- Sprung heel of a robot's left foot: it lands first and gives way. Datum: floor under the ankle, x outward, y back, z up.
- Hinge: two 3.97 mm steel pins on the line y 11, z 10, crossing gaps 5.6 mm wide centred on x 9.2 and −19.2. It swings up 10 degrees.
- The midfoot's sole plate ends at y 6.
- Two springs, 13 mm outside and 9.8 mm inside, stand on this part at x ±8, y 40, z 8.
- An upright M2.5 × 25 screw at y 51 clamps an 18 mm spacer, 4 mm across, with its foot at z 11. It stops the heel from dropping.
- A 1.5 mm rubber sole goes underneath.
- The floor pushes with 78 N at y 55.
- The other foot limits it to x −40.
- Two a year; dry floors.

The heel is a lever: floor load 44 mm behind the hinge, springs 29 mm behind it. It bends most over the springs, where 78 N × 15 mm = 1.2 N m. There a raised bed makes it 6.5 mm thick over about 37 mm of width, and the stress stays near 5 MPa. Elsewhere the plate is 3.5 mm, with a shallow pocket underneath to save weight.

Resin printing forms plate, bed, lugs and spring spigots together. The 9 mm spigots keep the springs in place.

The lugs are 5 mm wide, with 0.3 mm of play each side. Plain bushes, 5.5 mm outside, are pressed into them so that the steel pins don't wear the resin. Their seats are reamed in line.

A 9 mm boss carries the stop's spacer, with its nut in a pocket from below. The outline tapers toward the rear, and its free corners are rounded to 8 mm.

The part in build123d (millimetres):

```python
"""Left heel."""

import math
from typing import NamedTuple
from build123d import *

HEEL_Y = 11
HEEL_Z = 10
WALL = 3
FIT = 0.1  # each side, between a fork and the faces that it is screwed to
LEAD_IN = 0.5
PILOT_PLAY = 0.2  # each side of a horn's boss, and over it
CLEAR = {2: 2.2, 2.5: 2.7, 3: 3.2}
NUT = {2: (4, 1.6), 2.5: (5, 2)}  # ISO 4032: across flats, high
NUT_PLAY = 0.1
CROSS, SQUARE = (0, 90, 180, 270), (45, 135, 225, 315)  # screws of a horn, degrees
EIGHT = CROSS + SQUARE


class Servo(NamedTuple):
    """A Robotis Dynamixel: the output axis is z with the horn on +z, and the case reaches toward -y.

    Case, horn and hole patterns have their nominal sizes; covers, sockets and the horn's thickness are estimates.
    """

    name: str
    width: float
    length: float
    nose: float  # axis to the near end
    corner: float
    flange: float  # middle to the screw flanges
    cover: float  # middle to the raised covers
    cover_half: float
    cover_end: float
    horn: float  # middle to the faces of horn and idler
    horn_d: float
    circle: float
    ring: tuple
    horn_screw: float
    screw: float
    row_x: float
    rows: tuple
    end_x: float
    end_y: float
    socket_y: float
    grams: int
    stall: float  # N m at 12 V
    rpm: int
    amps: float
    boss: tuple = ()  # across and high: the hub that stands proud of the horn's face, round its sunk centre screw

    def pair(self, *rows):
        """The flange holes of these rows, both sides; "end" is the pair at the far end."""
        return [(s * self.end_x, self.end_y) if r == "end" else (s * self.row_x, self.rows[r]) for r in rows for s in (1, -1)]

    @property
    def holes(self):
        return self.pair(*range(len(self.rows)), "end")

    @property
    def tail(self):
        return self.length - self.nose

    @property
    def jaw(self):
        """Middle to the inner face of a fork on horn and idler."""
        return self.horn + FIT

    @property
    def grip(self):
        """Middle to the inner face of a cheek on the flanges."""
        return self.flange + FIT

    @property
    def boss_room(self):
        """Width and depth of the groove that takes the horn's boss."""
        return self.boss[0] + 2 * PILOT_PLAY, self.boss[1] + PILOT_PLAY


MX64 = Servo("MX-64", width=40.2, length=61.1, nose=13, corner=6, flange=17, cover=20.5, cover_half=13.5, cover_end=-42, horn=23.5, horn_d=28,
             circle=22, ring=EIGHT, horn_screw=2.5, screw=2.5, row_x=17.3, rows=(4, -18, -40), end_x=11, end_y=-45.3, socket_y=-30,
             grams=126, stall=6, rpm=63, amps=4.1, boss=(10, 2))  # Robotis HN05-N102 horn
PAD = 1.5
SOLE_TOP = 5
UPRIGHT = 4
SEAM = 1
MIDFOOT_FRONT = -MX64.jaw - UPRIGHT
MIDFOOT_REAR = 6
MIDFOOT_IN = -26
RAIL_OUT = 15
RAIL_IN = -25
FOOT_CORNER = 8
HEEL_FRONT = MIDFOOT_REAR + SEAM / 2
HEEL = ((MIDFOOT_IN, HEEL_FRONT), (69, HEEL_FRONT), (56, 27), (22, 62), (-16, 62), (-27, 28))
HEEL_LUG = 5
HEEL_LUG_R = 5
HEEL_PLAY = 0.3
HEEL_BUSH = (4.04, 5.5, 4)
REST_Y, REST_BOSS_D, REST_NUT_Z, REST_SCREW, REST_SPACER = 51, 9, 7, 25, (2.7, 4, 18)  # the heel's rest stop: a washer, screwed down on a spacer, that hangs on the springs' seat
HEEL_BED, HEEL_BED_TOP = ((-21.7, 30), (16, 30), (16, 49), (-16, 49), (-21.7, 38)), 8  # the springs stand on it
SPRING_X = 8
SPRING_Y = 40
SPRING_FITTED = 18
SPIGOT_D = 9
SPIGOT_H = 2.5
POCKET_CORNER, CHEEK_POCKET_DEPTH = 2, 1.5
HEEL_POCKET = (33, 23, 26, 16)
X, Y, Z = Vector(1, 0, 0), Vector(0, 1, 0), Vector(0, 0, 1)
UP = (Align.CENTER, Align.CENTER, Align.MIN)
DOWN = (Align.CENTER, Align.CENTER, Align.MAX)
CUT = Mode.SUBTRACT


def seat(at, out, corners=None):
    """Where a screw's head bears; z points out of the work, x toward the corners of its nut."""
    return Plane(at, x_dir=corners or (Y if abs(out.X) > 0.9 else X), z_dir=out).location


def nut_places(seats, grip):
    return [s * Pos(0, 0, -grip) * Rot(180, 0, 0) for s in seats]


RAILS = {1: RAIL_OUT, -1: RAIL_IN}
HEEL_LUGS = [x - i * (WALL + HEEL_PLAY + HEEL_LUG / 2) for i, x in RAILS.items()]
REST_SEAT, REST_NUT = seat((0, REST_Y, HEEL_BED_TOP + SPRING_FITTED + WALL), Z), seat((0, REST_Y, REST_NUT_Z), Z)
REST_FOOT = REST_SEAT * Pos(0, 0, -REST_SPACER[2])


def side_at(x):
    """A sketch plane across x: y to the right, z up. Extrusions go toward +x."""
    return Plane.YZ.offset(x)


def outline(*corners):
    """A face through these corners, looking along +z."""
    face = Face(Wire.make_polygon(corners))
    return face if face.normal_at().Z > 0 else Face(Wire.make_polygon(corners[::-1]))


def lug(radius, *corners, centre=(0, 0)):
    """A face with a round end about the centre, joined by tangents to the corners, which run anticlockwise."""
    centre, corners = Vector(centre), [Vector(c) for c in corners]
    way = lambda p, hand: math.atan2(p.Y - centre.Y, p.X - centre.X) + hand * math.acos(radius / (p - centre).length)
    start = way(corners[-1], 1)
    span = (way(corners[0], -1) - start) % math.tau
    arc = [centre + Vector(math.cos(start + k * span / 2), math.sin(start + k * span / 2)) * radius for k in range(3)]
    path = [arc[2], *corners, arc[0]]
    return Face(Wire([Edge.make_three_point_arc(*arc), *(Edge.make_line(a, b) for a, b in zip(path, path[1:]))]))


def bores(seats, d, depth):
    with Locations(*seats):
        Cylinder(d / 2, depth, align=DOWN, mode=CUT)


def pocket(plane, window, depth):
    """A pocket with round corners, cut along the plane's normal."""
    with BuildSketch(plane) as shape:
        with Locations(window[:2]):
            RectangleRounded(*window[2:], min(POCKET_CORNER, min(window[2:]) / 3))
    extrude(shape.sketch, depth, dir=plane.z_dir, mode=CUT)


def nut_pockets(seats, screw, grip, depth, play=NUT_PLAY):
    hexagon = Face(Wire.make_polygon([Vector((NUT[screw][0] + play) / math.sqrt(3), 0).rotate(Axis.Z, 60 * k) for k in range(6)]))
    extrude([place * hexagon for place in nut_places(seats, grip)], depth, mode=CUT)


SPRINGS = [(s * SPRING_X, SPRING_Y) for s in (1, -1)]


def sole(corners):
    """A sole's outline, its free corners rounded."""
    with BuildSketch() as shape:
        add(outline(*corners))
        free = [v for v in shape.vertices() if not MIDFOOT_FRONT - 2 * SEAM < v.Y < MIDFOOT_REAR + SEAM]
        if free:
            fillet(free, FOOT_CORNER)
    return shape.sketch


with BuildPart() as heel:
    extrude(Pos(0, 0, PAD) * sole(HEEL), SOLE_TOP - PAD)
    pocket(Plane.XY.offset(PAD), HEEL_POCKET, CHEEK_POCKET_DEPTH)
    extrude(Pos(0, 0, SOLE_TOP) * outline(*HEEL_BED), HEEL_BED_TOP - SOLE_TOP)
    for x in HEEL_LUGS:  # hinge lugs, ribbed to the springs' bed
        with BuildSketch(side_at(x)):
            add(lug(HEEL_LUG_R, (MIDFOOT_REAR + SEAM, SOLE_TOP), (HEEL_BED[0][1], SOLE_TOP), (HEEL_BED[0][1], HEEL_BED_TOP), (MX64.jaw - SEAM, HEEL_BED_TOP), centre=(HEEL_Y, HEEL_Z)))
            with Locations((HEEL_Y, HEEL_Z)):
                Circle(HEEL_BUSH[1] / 2, mode=CUT)
        extrude(amount=HEEL_LUG / 2, both=True)
    with BuildSketch(Plane.XY.offset(SOLE_TOP)):  # the rest stop's boss, with its nut underneath
        with Locations((0, REST_Y)):
            Circle(REST_BOSS_D / 2)
    extrude(amount=REST_FOOT.position.Z - SOLE_TOP)
    bores([REST_SEAT], CLEAR[2.5], REST_SCREW)
    nut_pockets([REST_NUT], 2.5, 0, REST_NUT_Z)
    with Locations(*[(x, y, HEEL_BED_TOP) for x, y in SPRINGS]):
        Cone(SPIGOT_D / 2, SPIGOT_D / 2 - LEAD_IN, SPIGOT_H, align=UP)

result = heel.part
```
